This upright frame in the nose of a 3 m unmanned aircraft holds the steerable nose leg and lets two battery sleds slide past. Two are needed a year. Heights are from the top of the battery floor.

- Shell inside: about 229 mm wide, from -50 to +189, with a 16 × 1 mm seam band at top and bottom.
- Leg: two bearing blocks 40 mm wide on the rear face, each held by two M5 bolts 28 mm apart, at heights -29 and +15.
- Load: 250 N upward, 55 mm behind the rear face.
- Sleds: 56 mm wide, centred 57 mm each side, loaded to +68. On their way in and out they pass the frame raised by up to 35 mm, to clear the payload computer behind it.
- Floor: 3 mm thick, with 20 mm tabs at ±52 mm.
- Longerons: 12 × 8 mm at ±90 mm, tops at -3.
- Two 6 mm shelves with 20 mm middle tabs, tops at +30 and +165.

The frame has to be stiff between two large openings. I cut it by laser from 6 mm plywood, which glues to the floor, shelves and longerons and needs no tooling for two a year.

Each sled gets a window 60 mm wide, 2 mm clear on each side. The raised load reaches 68 + 35 = +103. The windows run on up to +149 to save weight, and their upper corners have a 28 mm radius, which starts at +121, above the raised load. They leave a middle post of 54 mm for the 40 mm bearing blocks.

The leg's load tries to tip the blocks: 250 N × 55 / 44 = 313 N between the bolt rows, or about 156 N a bolt. The four 6.5 mm holes take T-nuts from the front, so their flanges pull against the wood. The lower row sits in the solid part below the floor. The upper row is 9 mm under the steering shelf, which props the post.

Slots have 0.2 mm of play, and the edge is notched for the seam bands.

The part in CadQuery (millimetres):

```python
"""Nose gear frame, seen from behind: x across, y up, z aft. The top of the battery floor is at y = 243.

The shell's functions take x aft from the nose tip; the frame stands at 360.
"""

import math
import cadquery as cq

SIDES = (-1, 1)  # left, right
PLY = 3
PLY_THICK = 6
SLOT_PLAY = 0.2  # of a tab or half lap
T_NUT_BARREL = {5: 6.5, 6: 7.5}
POD_ROWS = [(0, 4, 257, 265, 2, 2), (3, 16, 245, 278, 2, 2), (12, 31, 233, 296, 2.1, 2.2), (50, 60, 218, 327, 2.3, 2.6),
            (110, 83, 206, 359, 2.5, 3), (200, 102, 197, 394, 2.7, 3.5), (300, 113, 193, 420, 2.9, 4), (400, 118, 191, 441, 3, 4.3),
            (520, 120, 190, 455, 3, 4.5), (700, 120, 190, 467, 3, 4.5), (900, 120, 191, 473, 3, 4.5), (1070, 120, 193, 476, 3.2, 4.5),
            (1200, 120, 196, 473, 3.4, 4.5), (1270, 119, 198, 468, 3.7, 4.5), (1340, 114, 209, 460, 4, 4.5), (1430, 100, 237, 447, 4.5, 4.5),
            (1534, 80, 272, 431, 5, 4.5), (1640, 59, 308, 415, 5, 4.5)]
POD_WALL = 1.45
POD_DRAFT = 2  # from the seam of the halves
POD_GLUE = 0.15
BAND = (16, 1)  # bonded over the seam from inside
BANDS = {"Back seam band": (90, (45, 466)), "Nose seam band": (-90, (45, 366)), "Fore seam band": (-90, (390, 584)),
         "Mid seam band": (-90, (616, 1196)), "Aft seam band": (-90, (1284, 1460))}  # angle, ends
GEAR_FRAME_X = 360
FLOOR_Z = 240
RAIL = (12, 8)
RAIL_Y = 90
TAB = 20
SATELLITE_Z = 408
PACK_Y = 57
SLED = 56
BEARING_BLOCK_Z, BEARING_BLOCK, BEARING_BOLT_Y = (206, 250), (27, 40, 16), 14
STEERING_Z = 273


def sin(degrees):
    return math.sin(math.radians(degrees))


def cos(degrees):
    return math.cos(math.radians(degrees))


def tan(degrees):
    return math.tan(math.radians(degrees))


def middle(pair):
    return (pair[0] + pair[1]) / 2


def extent(pair):
    return pair[1] - pair[0]


def about(centre, size):
    return centre - size / 2, centre + size / 2


def panel(across, up, play=0):
    """A block as thick as the frame, from and to the given coordinates."""
    return (cq.Workplane("XY").center(middle(across), middle(up))
            .box(abs(extent(across)) + play, abs(extent(up)) + play, PLY_THICK))


def pod_row(x):
    """Half width, belly, back and fullness at x, on curves that never overshoot the rows."""
    roots = [math.sqrt(row[0] + 0.2) for row in POD_ROWS]
    rates = [[(v - u) / (q - p) for u, v in zip(a[1:], b[1:])] for a, b, p, q in zip(POD_ROWS, POD_ROWS[1:], roots, roots[1:])]
    slopes = [rates[0], *([2 * p * q / (p + q) if p * q > 0 else 0 for p, q in zip(a, b)] for a, b in zip(rates, rates[1:])), rates[-1]]
    root = math.sqrt(x + 0.2)
    k = min(max(sum(r <= root for r in roots) - 1, 0), len(rates) - 1)
    h = roots[k + 1] - roots[k]
    t = (root - roots[k]) / h
    return [(1 + 2 * t) * (1 - t) ** 2 * a + t * (1 - t) ** 2 * h * p + t * t * (3 - 2 * t) * b + t * t * (t - 1) * h * q
            for a, b, p, q in zip(POD_ROWS[k][1:], POD_ROWS[k + 1][1:], slopes[k], slopes[k + 1])]


def pod_point(x, angle):
    """On the right half's outside; the angle runs from -90 at the belly to 90 on the back."""
    half, belly, back, upper, lower = pod_row(x)
    n = upper if angle > 0 else lower
    r = (abs(cos(angle)) ** n + abs(sin(angle)) ** n) ** (-1 / n)
    y = half * r * cos(angle)
    return cq.Vector(x, y, (belly + back) / 2 + ((back - belly) / 2 - y * tan(POD_DRAFT)) * r * sin(angle))


def pod_normal(x, angle):
    around = pod_point(x, min(angle + 0.01, 90)) - pod_point(x, max(angle - 0.01, -90))
    return around.cross(pod_point(x + 0.01, angle) - pod_point(x - 0.01, angle)).normalized()


def pod_points(x, inset=0.0):
    """The right half's outline, inset under the outside."""
    angles = [7.5 * k for k in range(-12, 13)]
    normals = [pod_normal(x, a) for a in angles]
    return [pod_point(x, a) - cq.Vector(0, n.y, n.z) * (inset / (1 - n.x ** 2)) for a, n in zip(angles, normals)]


def frame_outline(x0, x1):
    """The right half's outline of the largest square-edged plate that stands in the pod between x0 and x1."""
    fore, aft = (pod_points(x, POD_WALL + POD_GLUE) for x in (x0, x1))
    points = []
    for k, (a, b) in enumerate(zip(fore, aft)):
        out = pod_normal(x0, 7.5 * (k - 12))
        p = b if (b.y - a.y) * out.y + (b.z - a.z) * out.z < 0 else a
        points.append((p.y if 0 < k < len(fore) - 1 else 0, p.z))
    return points


def band_point(angle, x):
    """Seen from the side, on the outer face of a seam band, whose edges lie just under the wall: the point and the way aft."""
    _, belly, back, *_ = pod_row(x)
    out = math.copysign(1, angle)
    edge = out * math.degrees(math.atan2(back - belly, BAND[0]))
    fore, here, aft = (cq.Vector(p.x, p.z, 0) for p in (pod_point(x + d, edge) for d in (-0.5, 0, 0.5)))
    along = (aft - fore).normalized()
    return here + cq.Vector(along.y, -along.x, 0) * (out * (POD_WALL + POD_GLUE)), along


FLOOR_TOP = FLOOR_Z + PLY
FLOOR_TABS = (-52, 52)


def frame_blank(x, thickness=PLY_THICK):
    """A frame's plate, notched for the seam bands that pass it."""
    faces = about(x, thickness)
    right = frame_outline(*faces)
    left = [(-across, up) for across, up in reversed(right)]
    steps = list(range(len(right)))
    blank = (cq.Workplane("XY").spline(right, parameters=steps).spline(left, parameters=steps).close()
             .extrude(thickness / 2, both=True))
    for angle, ends in BANDS.values():
        if ends[0] < faces[1] and faces[0] < ends[1]:
            out = math.copysign(1, angle)
            point, along = band_point(angle, x)
            depth = (BAND[1] + 0.3 + abs(along.y) * thickness / 2) / along.x
            blank = blank.cut(panel(about(0, BAND[0] + SLOT_PLAY), (point.y - out * depth, point.y + out * 5)))
    return blank


def bearing_bolts():
    return [(side * BEARING_BOLT_Y, z + BEARING_BLOCK[2] / 2) for z in BEARING_BLOCK_Z for side in SIDES]


frame = frame_blank(GEAR_FRAME_X)
for side in SIDES:  # the battery sleds slide through
    window = panel(about(side * PACK_Y, SLED + 4), (FLOOR_TOP - 0.2, 392))
    frame = frame.cut(window.edges("|Z and >Y").fillet(28))
for y in FLOOR_TABS:
    frame = frame.cut(panel(about(y, TAB), (FLOOR_Z, FLOOR_TOP), SLOT_PLAY))
for side in SIDES:
    frame = frame.cut(panel(about(side * RAIL_Y, RAIL[0]), (FLOOR_Z - RAIL[1], FLOOR_Z), SLOT_PLAY))
for z in (STEERING_Z, SATELLITE_Z):
    frame = frame.cut(panel(about(0, TAB), (z - PLY_THICK, z), SLOT_PLAY))
frame = frame.cut(
    cq.Workplane("XY").pushPoints(bearing_bolts()).circle(T_NUT_BARREL[5] / 2).extrude(PLY_THICK / 2, both=True)
)

result = frame
```
